Close the open side of a robot's wrist, and carry one end of the axle on which the hand bends. Zero is the casting's machined face; plus is outward.

The casting has a bore of 100 mm, an O-ring rebate of 104 mm round its mouth, 1.2 deep, and eight M4 threads evenly spaced on a 110 mm circle, with the line of the casting's rib midway between two of them. The face is 124 mm across. A gear turns inside, with its back at −4.6.

The axle's tapered roller bearing, 35 mm outside, lies from −4 to +7.75. Its cup must slide in its seat, because a shim of about 1 mm behind it sets the preload. The bearing pushes sideways with up to 3 kN and outward with 1.7 kN.

A rib on the casting runs up to the opening from the forearm's side, 5 mm proud of the face; the cover should carry the line on. Oil inside, cement dust outside. 400 a year.

The sideways load should go into the casting, not into screws. So the cover has a spigot of 99.98 mm that reaches 4 mm into the casting and stays 0.6 mm off the gear. Behind the O-ring's rebate about 2 mm of it bears on the bore, at 3,000 / (100 × 2) = 15 MPa. Its 121 mm flange squeezes the O-ring.

The bearing's seat is a blind 35 mm bore, 12.75 mm deep: 11.75 for the bearing and 1 for the shim. A flat floor would be too shallow for the bearing's cage, which can stand out behind the cup: bearing tables ask for 2 mm of free room there, 30 mm across, and the shim leaves 1. So the seat's floor has a recess of 30 mm, 1.5 deep, and even a 0.5 mm shim leaves 2. The shim needs a hole as wide, 30 mm, which is asked of its designer. A low dome makes room for it all and closes it with 2.25 mm at +12.5. At 3 kN the cup presses on its seat with 3,000 / (35 × 10) = 8.6 MPa, which aluminium 6061-T6 bears. Outward, 1.7 kN is about 210 N for each of eight sunk M4 screws.

The piece is round, so it is turned from bar, and only the outside is finished on the mill. A land is cut round the dome to leave a 4 mm flange under the screw heads, and what is left standing forms a rib that carries on the casting's line. Paint protects it.

CAD program (build123d, mm):

```python
"""Wrist cover. The numbers count outward along the axle from the wrist's middle, with the casting's face at 62. The solid starts at its spigot's end: its z = 0 is the brief's -4, and z points outward."""

import math
from collections import namedtuple
from build123d import *

X, Y, Z = Vector(1, 0, 0), Vector(0, 1, 0), Vector(0, 0, 1)
PITCH = {3: 0.5, 4: 0.7, 5: 0.8, 6: 1, 8: 1.25, 10: 1.5, 12: 1.75, 16: 2, 20: 2.5}  # ISO 261, coarse
CLEARANCE = {3: 3.4, 4: 4.5, 5: 5.5, 6: 6.6, 8: 9, 10: 11, 12: 13.5, 16: 17.5}  # ISO 273, medium
COUNTERBORE = {4: 8, 5: 10, 6: 11, 8: 15, 10: 18, 12: 20, 16: 36}
SUNK_HEAD = 2.24  # ISO 10642, times the thread
CAP = "ISO4762"
SUNK = "ISO10642"
DRILL_POINT = 140
LEAD_IN = 0.5
RING_LEAD, RING_LEAD_ANGLE = 1.5, 20  # ISO 3601-2: the cone by which an O-ring enters its bore
RING_FLARE = RING_LEAD * math.tan(math.radians(RING_LEAD_ANGLE))
PILOT_PLAY = 0.02  # of the spigot in the casting's bore: h6 in H7
SHIM_T = 1  # each shim is ground to its measured stack, from 0.5 to 1.5 and within 0.01
Holes = namedtuple("Holes", "at out d depth kind through", defaults=("drill", False))  # drill, tap, ream, flat or sink
Seat = namedtuple("Seat", "at out d depth cored fit sealed", defaults=(0, False, False))  # a bore, opened from the cored diameter; sealed: an O-ring enters it
Pad = namedtuple("Pad", "at out d high inner", defaults=(0,))  # a round face, cleared to that height
Flat = namedtuple("Flat", "at out along length width high")  # an open face
Pocket = namedtuple("Pocket", "at out along circles depth")  # its outline runs round the circles
BackSeat = namedtuple("BackSeat", "at out d width lead flare")  # a seat behind a narrower bore; at: its open end, which has a lead-in; out: toward its shoulder
Lead = namedtuple("Lead", "at out d sealed", defaults=(False,))  # the lead-in of a bore that is cut from its other end
Groove = namedtuple("Groove", "at out d")  # in a face, for an O-ring of that mean diameter


def circle_of(centre, across, up, d, angles):
    """Points on a bolt circle; angles count from across toward up."""
    return [Vector(centre) + (across * math.cos(math.radians(a)) + up * math.sin(math.radians(a))) * d / 2 for a in angles]


def spaced(count, first=0.0):
    return [first + 360 * k / count for k in range(count)]


def tap_drill(d):
    return round(d - PITCH[d] + 0.01, 1)


def point(frame, *p):
    return (frame * Pos(*p)).position


def way(frame, *v):
    return point(frame, *v) - frame.position


def stand(at, z, x=None):
    """The place of a piece whose own z points along z."""
    return Plane(at, x_dir=x, z_dir=z).location


class Bolts(namedtuple("Bolts", "at out d length grip head", defaults=(CAP,))):
    """A set of screws. at: where they enter the tapped face; grip: from there to under the heads."""

    def clear(self, sunk=0.0):
        """Clearance holes, counterbored from that far above the heads' seat."""
        seats = [Vector(p) + self.out * self.grip for p in self.at]
        holes = [Holes(seats, self.out, CLEARANCE[self.d], self.grip, "drill", True)]
        if self.head == SUNK:
            return holes + [Holes(seats, self.out, SUNK_HEAD * self.d, SUNK_HEAD * self.d / 2, "sink")]
        return [Holes([p + self.out * sunk for p in seats], self.out, COUNTERBORE[self.d], sunk, "flat")] * bool(sunk) + holes

    def tapped(self, through=0.0):
        return [Holes(self.at, self.out, self.d, through or math.ceil(self.length - self.grip + 1.5 * PITCH[self.d]), "tap", bool(through))]

    def moved(self, frame):
        return self._replace(at=[point(frame, p) for p in self.at], out=way(frame, self.out))

    def places(self):
        return [stand(Vector(p) + self.out * self.grip, self.out) for p in self.at]


class Turned:
    """A round piece. Steps are (diameter, from, to) or single corners (diameter, at), measured along its axis in the link; drilled names the bores that stay as drilled; recesses are grooves in the bore."""

    def __init__(self, axis, outside, inside=(), grooves=(), edge=LEAD_IN, drilled=(), recesses=()):
        self.start, self.edge, self.drilled = outside[0][1], edge, drilled
        self.outside, self.inside = ([(step[0], z - self.start) for step in steps for z in step[1:]] for steps in (outside, inside))
        self.grooves, self.recesses = ([(d, a - self.start, b - self.start) for d, a, b in cuts] for cuts in (grooves, recesses))
        self.length = self.outside[-1][1]
        self.place = axis * Pos(0, 0, self.start)

    def corners(self):
        """The half section as (radius, z), with a lead-in chamfer on each square outer corner."""
        bore = self.inside or [(0, 0), (0, self.length)]
        loop = [Vector(d / 2, z) for d, z in self.outside + bore[::-1]]
        loop = [p for p, q in zip(loop, loop[1:] + loop[:1]) if (p - q).length > 1e-6]
        out = []
        for before, here, after in zip(loop[-1:] + loop, loop, loop[1:] + loop[:1]):
            a, b = here - before, after - here
            size = min(self.edge, 0.4 * a.length, 0.4 * b.length)
            square = a.normalized().cross(b.normalized()).Z > 0.999 and here.X > 0 and size > 0.1 and 2 * here.X not in self.drilled
            out += [here - a.normalized() * size, here + b.normalized() * size] if square else [here]
        return [(p.X, p.Y) for p in out]

    def section(self):
        with BuildSketch(Plane.XZ) as half:
            Polygon(*self.corners(), align=None)
            for d, a, b in self.grooves:
                with Locations((d / 2, a)):
                    Rectangle(d, b - a, align=Align.MIN, mode=Mode.SUBTRACT)
            for d, a, b in self.recesses:
                with Locations((0, a)):
                    Rectangle(d / 2, b - a, align=Align.MIN, mode=Mode.SUBTRACT)
        return half.sketch

    def own(self, features):
        return within(self.place, features)


def within(place, features):
    """Features given in a link, as a piece at that place sees them."""
    back = place.inverse()
    seen = [f._replace(at=[point(back, p) for p in f.at] if isinstance(f.at, list) else point(back, f.at), out=way(back, f.out)) for f in features]
    return [f._replace(along=way(back, f.along)) if "along" in f._fields else f for f in seen]


def tangents(circles):
    """The straight stretches of an outline that runs anticlockwise round circles."""
    lines = []
    for (x0, y0, r0), (x1, y1, r1) in zip(circles, circles[1:] + circles[:1]):
        angle = math.atan2(y1 - y0, x1 - x0) - math.acos((r0 - r1) / math.hypot(x1 - x0, y1 - y0))
        normal = Vector(math.cos(angle), math.sin(angle))
        lines.append((Vector(x0, y0) + normal * r0, Vector(x1, y1) + normal * r1))
    return lines


UPRIGHT = Location()
Bearing = namedtuple("Bearing", "bore outside width")
B30202 = Bearing(15, 35, 11.75)
CORD_DEPTH = 1.2
CORD_WIDTH = 2
CHEEK_R = 64
CHEEK_Y = 62
CHEEK_BORE = 100
FORK_RIB = (-150, -40, 67, 14)  # the casting's rib: from, to, out to, half height
COVER_BEARING_Y = 58
COVER_SHIM_Y = COVER_BEARING_Y + B30202.width  # shims behind the sliding cups centre the axle and preload it
CAGE_ROOM_D, CAGE_ROOM_END = 30, COVER_SHIM_Y + SHIM_T + 1.5  # a recess in the seat's floor: behind the cup the cage has 2 mm free even with a shim of 0.5
WRIST_COVER = Turned(UPRIGHT, [(CHEEK_BORE - PILOT_PLAY, COVER_BEARING_Y, CHEEK_Y), (121, CHEEK_Y, FORK_RIB[2]), (72, 68.5), (68, 74.5)],
                     [(B30202.outside, COVER_BEARING_Y, COVER_SHIM_Y + SHIM_T), (CAGE_ROOM_D, COVER_SHIM_Y + SHIM_T, CAGE_ROOM_END), (0, CAGE_ROOM_END, 74.5)])
WRIST_COVER_BOLTS = Bolts(circle_of((0, 0, CHEEK_Y), X, Y, 110, spaced(8, 22.5)), Z, 4, 12, 4, SUNK)
COVER_RIB = [(hand * x, hand * y, r) for hand in (1, -1) for x, y, r in ((64, -9, 1), (64, 9, 1), (52, 18.5, -8.5), (0, 0, 46), (-52, 18.5, -8.5))]  # the casting's rib runs on over the cover's dome


def outline(circles, plane=Plane.XY):
    """A sketch that runs round circles (x, y, radius)."""
    with BuildSketch(plane) as sketch:
        if len(circles) == 1:
            with Locations(circles[0][:2]):
                Circle(circles[0][2])
        else:
            lines = tangents(circles)
            with BuildLine():
                for (a, b), (c, _) in zip(lines, lines[1:] + lines[:1]):
                    Line(a, b)
                    TangentArc(b, c, tangent=b - a)
            make_face()
    return sketch.sketch


def polygon(corners, plane=Plane.XY):
    with BuildSketch(plane) as sketch:
        with BuildLine():
            Polyline(*[c[:2] for c in corners], close=True)
        make_face()
        for x, y, radius in (c for c in corners if len(c) > 2 and c[2]):
            fillet(sketch.vertices().sort_by_distance((x, y, 0))[0], radius)
    return sketch.sketch


def spun(corners, place=UPRIGHT, angle=360):
    """A solid of revolution through corners (radius, z, fillet)."""
    return place * Solid.revolve(polygon(corners, Plane.XZ).face(), angle, Axis.Z)


def drilled(holes):
    """The drill that goes first, and the depth of its full diameter."""
    if holes.kind == "tap":
        return tap_drill(holes.d), holes.depth + 2 * PITCH[holes.d]
    return (holes.d - 0.2, holes.depth + 1) if holes.kind == "ream" else (holes.d, holes.depth)


def hole_section(holes):
    """Half a hole, as (radius, z) under its mouth."""
    r, (drill, deep) = holes.d / 2, drilled(holes)
    if holes.kind == "sink":
        return [(0, 0), (r, 0), (0, -r)]
    mouth = [(0, 0), (r, 0), (r, -holes.depth)]
    if holes.through or holes.kind == "flat":
        return mouth + [(0, -holes.depth)]
    pilot = [(drill / 2, -holes.depth), (drill / 2, -deep)] if drill < holes.d else []
    return mouth + pilot + [(0, -deep - drill / 2 / math.tan(math.radians(DRILL_POINT / 2)))]


def cutters(feature):
    """What a feature takes away."""
    if isinstance(feature, Holes):
        hole = spun(hole_section(feature))
        return [stand(p, feature.out) * hole for p in feature.at]
    plane = Plane(feature.at, x_dir=feature.along if isinstance(feature, (Flat, Pocket)) else None, z_dir=feature.out)
    if isinstance(feature, (Seat, Lead)):
        r, (flare, lead) = feature.d / 2, (RING_FLARE, RING_LEAD) if feature.sealed else (LEAD_IN * 0.6,) * 2
        mouth = [(r + flare, 0), (r, -lead)] if isinstance(feature, Lead) or feature.fit else [(r, 0)]
        floor = [(r, -feature.depth), (0, -feature.depth)] if isinstance(feature, Seat) else [(0, -lead)]
        return [spun([(0, 0), *mouth, *floor], plane.location)]
    if isinstance(feature, BackSeat):
        r = feature.d / 2
        return [spun([(0, 0), (r + feature.flare, 0), (r, feature.lead), (r, feature.width), (0, feature.width)], plane.location)]
    if isinstance(feature, Groove):
        return [plane * ring(feature.d - CORD_WIDTH, feature.d + CORD_WIDTH, -CORD_DEPTH, 0)]
    if isinstance(feature, Pocket):
        return [Solid.extrude(outline(feature.circles, plane).face(), -feature.out * feature.depth)]
    if isinstance(feature, Flat):
        return [plane * Pos(-feature.length / 2, -feature.width / 2) * Solid.make_box(feature.length, feature.width, feature.high)]
    return [Solid.make_cylinder(feature.d / 2, feature.high if isinstance(feature, Pad) else feature.width, plane)]


def machine(*lists):
    """Cuts faces, seats and holes from the piece that is being built."""
    for features in lists:
        add([solid for feature in features for solid in cutters(feature)], mode=Mode.SUBTRACT)


WRIST_COVER_CUTS, WRIST_COVER_LAND = WRIST_COVER.own(WRIST_COVER_BOLTS.clear()), CHEEK_Y + WRIST_COVER_BOLTS.grip - WRIST_COVER.start


def ring(bore, outside, start, end):
    return spun([(bore / 2, start), (outside / 2, start), (outside / 2, end), (bore / 2, end)])


with BuildPart() as cover:
    revolve(WRIST_COVER.section(), Axis.Z)
    with BuildSketch(Plane.XY.offset(WRIST_COVER_LAND)):
        Circle(CHEEK_R)
        add(outline(COVER_RIB), mode=Mode.SUBTRACT)
    extrude(amount=WRIST_COVER.length, mode=Mode.SUBTRACT)
    machine(WRIST_COVER_CUTS)

result = cover.part
```
